Between the two decks of a classroom car, 30 mm apart and each 2.5 mm thick, stands an upright board that takes in the charger and shares out the power. Its datum is the middle of its foot on the lower deck. Screw heads 2.4 mm high and 5.6 mm across reach under it at 14.8 mm to either side. Pillars stand just behind it at 33.4 mm to either side. A rocker switch further back rises 10.5 mm, and the charger's 5.5 x 2.1 mm plug, about 11 mm thick, must pass over it. Keyed plugs at 2.5 mm pitch bring four supply wires, seven driver wires and two for each of two motors. The decks are laser-cut and can be pierced anywhere. It should come out without tools once the upper deck is off. Build 1,000 a year.

The decks themselves can hold this board. It is 1.6 mm FR4, 64 mm wide and 29.8 mm high, which leaves 0.2 mm between them. Two tongues below and one above enter slots in the decks. They are 6 mm wide and 2.3 mm long, so they stay inside the 2.5 mm sheet. A router cannot cut a sharp inside corner, so small round reliefs beside each tongue let the edge seat flat.

An arch 38 mm wide and 3 mm high clears the screw heads by 0.6 mm.

The charge socket is centred 23 mm up. An 11 mm plug then passes 7 mm above the switch. The supply connector is on one side of it, with the driver's and both motors' on the other. Connector pins have fifteen 1 mm holes, and the charge socket's tabs three of 1.8 mm.

The model, in OpenSCAD:

```openscad
// Power board, drawn lying on its front face: from the middle of its foot x runs to the car's right, y up from the lower deck and z to the rear.

$fn = 96;

PILLAR_L = 30;
PCB_T = 1.6;
POWER_W = 64;
POWER_H = PILLAR_L - 0.2;
POWER_ARCH = [38, 3];  // width and height, over the screw heads
FEET_X = [-26, 26];
HEAD_X = -6;
TONGUE = [6, 2.3];
TONGUE_RELIEF = 0.6;
SOCKETS = [  // poles, places
    [4, [[-23, 25.5]]],           // Supply
    [7, [[18, 25.5]]],            // Driver
    [2, [[16.5, 12], [25, 12]]],  // Motor
];
XH_PITCH = 2.5;
JACK_AT = [0, 23];
JACK_TABS = [[0, 0], [0, -3.6], [3.8, 0]];
LEAD_HOLE = 1;
LUG_HOLE = 1.8;

tongues = [for (x = FEET_X) [x, 0], [HEAD_X, POWER_H]];

module rounded_rectangle(w, h, r) {
    offset(r = r)
        square([w - 2 * r, h - 2 * r], center = true);
}

module outline() {
    difference() {
        translate([0, POWER_H / 2])
            rounded_rectangle(POWER_W, POWER_H, 1);
        rounded_rectangle(POWER_ARCH[0], 2 * POWER_ARCH[1], 1);
    }
    for (p = tongues)
        translate(p)
            rounded_rectangle(TONGUE[0], 2 * TONGUE[1], 0.8);
}

module tongue_reliefs() {
    for (p = tongues, side = [-1, 1])
        translate(p + [side * (TONGUE[0] / 2 + TONGUE_RELIEF), 0])
            circle(r = TONGUE_RELIEF);
}

module socket_holes() {
    for (socket = SOCKETS, place = socket[1], i = [0 : socket[0] - 1])
        translate(place + [(i - (socket[0] - 1) / 2) * XH_PITCH, 0])
            circle(d = LEAD_HOLE);
}

module jack_holes() {
    for (tab = JACK_TABS)
        translate(JACK_AT + tab)
            circle(d = LUG_HOLE);
}

linear_extrude(height = PCB_T)
    difference() {
        outline();
        tongue_reliefs();
        socket_holes();
        jack_holes();
    }
```
